The tub holds a drone's battery on top of its hub, and a removable dome locks onto it by hand. Heights are from the hub's deck, positions from the battery's upright axis.

The pack is a hexagon 97 mm across flats, 75 mm high, 1.42 kg. It stands on a 60 x 90 x 4 mm rubber pad, needs cooling air, and presses down with about 220 N in a hard landing. Two 6.5 mm leads leave at the rear, 14 mm apart, at 32.5 mm.

Four M3 screws go down into the hub at x ±36, y 7 and -35. A foam gasket on the deck is squeezed to 2.7 mm under the tub. It rings a 60 x 76 mm window over the flight controller, centred at y -14, which the tub's floor must shut against rain.

The dome's rim sits at 42.5 mm with a 121.2 mm bore. Three lugs on it, 10° wide and 3.5 mm high, reach in to radius 58.8. They lock at 45, 135 and 270° (anticlockwise, with the rear at 90°) after a 15° clockwise turn. Its bore has 2.8 mm radius flutes at 0 and 180° for a detent, and a second pair 15° clockwise of these, which stands at 0 and 180° while the dome goes on. Rain gets in. 120 a year.

Bayonet slots, sprung tongues and ribs in one cup suit powder printing, and 120 a year wouldn't pay for a mould. PA12 also bends often enough for a detent.

The cup is 116 mm across with 2 mm walls. Three pairs of ribs stand 0.4 mm off alternate sides of the pack, so it can't turn or shift. Four 7 mm feet carry the screw loads straight to the deck, and the foam is squeezed only as far as they allow.

Twelve openings, 15 x 8 mm, start level with the floor: air comes in there and water runs out. A 30 mm notch at the rear passes the leads.

The rim thickens to 120.6 mm, a 0.3 mm gap all round inside the dome. Three slots admit the lugs and hold them after the turn. At 0 and 180° the rim is cut free into tongues, each with a bead that stands 0.6 mm beyond the dome's bore and clicks into its flute.

The part in CadQuery (millimetres):

```python
"""Battery tub. z = 0 lies 11.5 mm below the hub's deck, on the battery's axis; the rear is +y."""

import math
import cadquery as cq

M3_CLEAR = 3.4
SLIT = 1
HUB_GAP = 20
UPPER_T = 1.5
UPPER_Z = HUB_GAP / 2
DECK_Z = UPPER_Z + UPPER_T
WALL = 2
GASKET_T = 4
GASKET_SQUEEZE = 1.3
POST_D = 7
POSTS = [(x, y) for x in (36, -36) for y in (21, -21)]
PACK_Y = 14
PACK_FACE = 48.5
TUB_D, TUB_Z, TUB_BAND_D, TUB_TOP_Z = 116, DECK_Z + GASKET_T - GASKET_SQUEEZE, 120.6, 62
RIB_SIDES, RIB_AT, RIB_TOP_Z = (30, 150, 270), 20, 45
INLETS, INLET = 12, (15, 8)
DOME_Z, DOME_D, DOME_BORE = 54, 126, 121.2
BAYONET_ANGLES, BAYONET_SPAN, BAYONET_TURN, BAYONET_R, BAYONET_H, BAYONET_PLAY = (45, 135, 270), 10, 15, 58.8, 3.5, 0.4
TONGUE_ANGLES, TONGUE_SPAN, TONGUE_TIP, BEAD_R, BEAD_CATCH = (0, 180), 24, 2.5, 2.5, 0.6
LEDGE_Z, BEAD_AT = DOME_Z - BAYONET_PLAY, DOME_BORE / 2 + BEAD_CATCH - BEAD_R
MAIN_ANGLE = 90
MAIN_LEAD_D = 6.5
MAIN_LEAD_Z = 44
MAIN_NOTCH = 30


def polar(radius, angle):
    return radius * math.cos(math.radians(angle)), radius * math.sin(math.radians(angle))


def about_z(part, angle):
    return part.rotate((0, 0, 0), (0, 0, 1), angle)


def turned(points, span=360):
    """A closed (radius, height) profile, revolved about z."""
    return cq.Workplane("XZ").polyline(points).close().revolve(span, (0, 0, 0), (0, 1, 0))


def sector(section, angle, span):
    """A (radius, height) section, swept about z through span degrees, with its middle at angle."""
    return about_z(turned(section, span), angle - span / 2)


def between(inner, outer, low, high):
    return [(inner, low), (outer, low), (outer, high), (inner, high)]


r, band, ledge, floor = TUB_D / 2, TUB_BAND_D / 2, DOME_D / 2, TUB_Z + WALL
posts, groove = [(x, y - PACK_Y) for x, y in POSTS], BAYONET_R - BAYONET_PLAY

# a pair of them stands before a side of the pack
face, back = PACK_FACE + BAYONET_PLAY, math.sqrt((r - WALL / 2) ** 2 - RIB_AT ** 2)
rib = (
    cq.Workplane("XZ")
    .polyline([(face, floor), (back, floor), (back, RIB_TOP_Z), (face, RIB_TOP_Z - 10)])
    .close()
    .extrude(WALL / 2, both=True)
)

tub = (
    turned([(0, TUB_Z), (r - 1, TUB_Z), (r, TUB_Z + 1), (r, LEDGE_Z - 5), (ledge, LEDGE_Z - 1.5), (ledge, LEDGE_Z), (band, LEDGE_Z), (band, TUB_TOP_Z - 0.8),
            (band - 0.8, TUB_TOP_Z), (r - WALL, TUB_TOP_Z), (r - WALL, floor), (0, floor)])
    .copyWorkplane(cq.Workplane("XY", origin=(0, 0, DECK_Z)))
    .pushPoints(posts)
    .circle(POST_D / 2)
    .extrude(TUB_Z - DECK_Z + 1)
    .pushPoints(posts)
    .circle(M3_CLEAR / 2)
    .cutThruAll()
)

# air comes in and water runs out
inlet = (
    cq.Workplane("XY")
    .box(WALL + 1, *INLET)
    .edges("|X")
    .fillet(2)
    .translate((r - (WALL + 1) / 2, 0, floor + INLET[1] / 2))
)
for k in range(INLETS):
    tub = tub.cut(about_z(inlet, k * 360 / INLETS))

for angle in RIB_SIDES:
    for s in (-1, 1):
        tub = tub.union(about_z(rib.translate((0, s * RIB_AT, 0)), angle))

# way out for the main leads
notch = (
    cq.Workplane("XY")
    .box(TUB_D, MAIN_NOTCH, TUB_TOP_Z, centered=(False, True, False))
    .edges("|X")
    .fillet(4)
    .translate((0, 0, MAIN_LEAD_Z - MAIN_LEAD_D))
)
tub = tub.cut(about_z(notch, MAIN_ANGLE))

for angle in BAYONET_ANGLES:
    tub = tub.cut(sector(between(groove, ledge, LEDGE_Z, DOME_Z + BAYONET_H), angle + BAYONET_TURN / 2, BAYONET_SPAN + BAYONET_TURN + 1))
    tub = tub.cut(sector(between(groove, ledge, LEDGE_Z, TUB_TOP_Z), angle + BAYONET_TURN + 0.5, BAYONET_SPAN + 3))

for angle in TONGUE_ANGLES:
    tub = tub.cut(sector(between(r - 2 * WALL, ledge, LEDGE_Z, LEDGE_Z + SLIT), angle - TONGUE_TIP + TONGUE_SPAN / 2, TONGUE_SPAN))
    tub = tub.cut(sector(between(r - 2 * WALL, ledge, LEDGE_Z, TUB_TOP_Z), angle - TONGUE_TIP - 0.5, 1))
    bead = (
        cq.Workplane("XY", origin=(*polar(BEAD_AT, angle), LEDGE_Z + SLIT))
        .circle(BEAD_R)
        .extrude(TUB_TOP_Z - LEDGE_Z - 2 * SLIT)
    )
    tub = tub.union(bead)

result = tub
```
